To drive the arc out of a 100 A DC contactor, the load current itself must make at least 500 ampere-turns round a horizontal steel core inside an insulating tube 17.6 mm in diameter. Taking the core's axis and mid-length as datum, the coil must fit between insulating washers 30 mm apart and under an arc runner of 23 mm inside radius; one end joins the left side of a brass contact bracket, 10 mm from the middle, on a face 20.5 to 34.5 mm below the axis. The other end takes an M5 cable lug 55.5 mm behind and 60.5 mm above the axis, and the coil carries 100 A for eight hours in 40 °C air; 2,000 are made each year.

At 100 A, 500 ampere-turns means at least five turns in under 30 mm. Round wire of enough section would be too bulky, so I wind copper strip on edge: 9 × 3 mm, 27 mm², 3.7 A/mm². The bore is 18 mm over the tube and the outside 36 mm, 5 mm under the runner.

I take 5.75 turns, 575 ampere-turns. The missing quarter lets one end leave straight down, behind the axis, and the other straight back. The pitch is 4.3 mm, because winding upsets the inner edge to 3.7 mm, and 0.6 must stay between turns.

The lead overlaps the bracket by 12.5 × 9 mm, 112 mm² of silver braze, four times the strip's section. The strip is tinned after brazing.

The other end runs back and up as the terminal. At its 5.3 mm hole only 11 mm² is left; the bolted lug bridges that neck.

CAD program (FreeCAD, mm):

```python
"""Blowout coil. Copper strip wound on edge: terminal strap, turns, and the lead to the bracket."""

import math

import FreeCAD as App
import Part
from FreeCAD import Vector

LEFT = Vector(-1, 0, 0)
DOWN = Vector(0, 0, -1)
STRAP_W, STRAP_T, TURN_R, LEAD_Z = 9, 3, 13.5, -33
TURNS, TURN_PITCH = 5.75, 4.3  # winding upsets the strip's inner edge to 3.7, which leaves 0.6 between turns
STRAP_Y, STRAP_TOP, STRAP_HOLE_Z, STRAP_HOLE_D = 55.5, 68, 60.5, 5.3  # M5 cable lug
BRACKET_W = 20
LEAD_X = -(BRACKET_W + STRAP_T) / 2
STRAP_X = LEAD_X + TURNS * TURN_PITCH
RECESS_X = STRAP_X - STRAP_T / 2

INNER_R, OUTER_R = TURN_R - STRAP_W / 2, TURN_R + STRAP_W / 2
BEND_Y = STRAP_Y - TURN_R


def strap_point(y, z):
    return Vector(RECESS_X, y, z)


def bend(radius):
    d = radius * math.sqrt(0.5)
    return Part.Arc(
        strap_point(BEND_Y, -radius),
        strap_point(BEND_Y + d, -d),
        strap_point(BEND_Y + radius, 0),
    ).toShape()


outline = Part.Wire([
    Part.makeLine(strap_point(0, -OUTER_R), strap_point(BEND_Y, -OUTER_R)),
    bend(OUTER_R),
    Part.makeLine(strap_point(BEND_Y + OUTER_R, 0), strap_point(BEND_Y + OUTER_R, STRAP_TOP)),
    Part.makeLine(strap_point(BEND_Y + OUTER_R, STRAP_TOP), strap_point(BEND_Y + INNER_R, STRAP_TOP)),
    Part.makeLine(strap_point(BEND_Y + INNER_R, STRAP_TOP), strap_point(BEND_Y + INNER_R, 0)),
    bend(INNER_R),
    Part.makeLine(strap_point(BEND_Y, -INNER_R), strap_point(0, -INNER_R)),
    Part.makeLine(strap_point(0, -INNER_R), strap_point(0, -OUTER_R)),
])
strap = Part.Face(outline).extrude(Vector(STRAP_T, 0, 0))
strap = strap.cut(
    Part.makeCylinder(STRAP_HOLE_D / 2, STRAP_T + 2, Vector(RECESS_X - 1, STRAP_Y, STRAP_HOLE_Z), Vector(1, 0, 0))
)

helix = Part.makeHelix(TURN_PITCH, TURNS * TURN_PITCH, TURN_R)
helix.Placement = App.Placement(
    Vector(STRAP_X, 0, 0), App.Rotation(DOWN, Vector(0, -1, 0), LEFT, "ZXY")
)
section = Part.makePolygon([
    Vector(RECESS_X, 0, -OUTER_R),
    Vector(RECESS_X + STRAP_T, 0, -OUTER_R),
    Vector(RECESS_X + STRAP_T, 0, -INNER_R),
    Vector(RECESS_X, 0, -INNER_R),
    Vector(RECESS_X, 0, -OUTER_R),
])
sweep = Part.BRepOffsetAPI.MakePipeShell(Part.Wire(helix.Edges))
sweep.setBiNormalMode(LEFT)
sweep.add(section)
sweep.build()
sweep.makeSolid()
turns = sweep.shape()

lead = Part.makeBox(STRAP_T, STRAP_W, -LEAD_Z, Vector(LEAD_X - STRAP_T / 2, INNER_R, LEAD_Z))

result = strap.fuse(turns).fuse(lead)
Part.show(result)
```
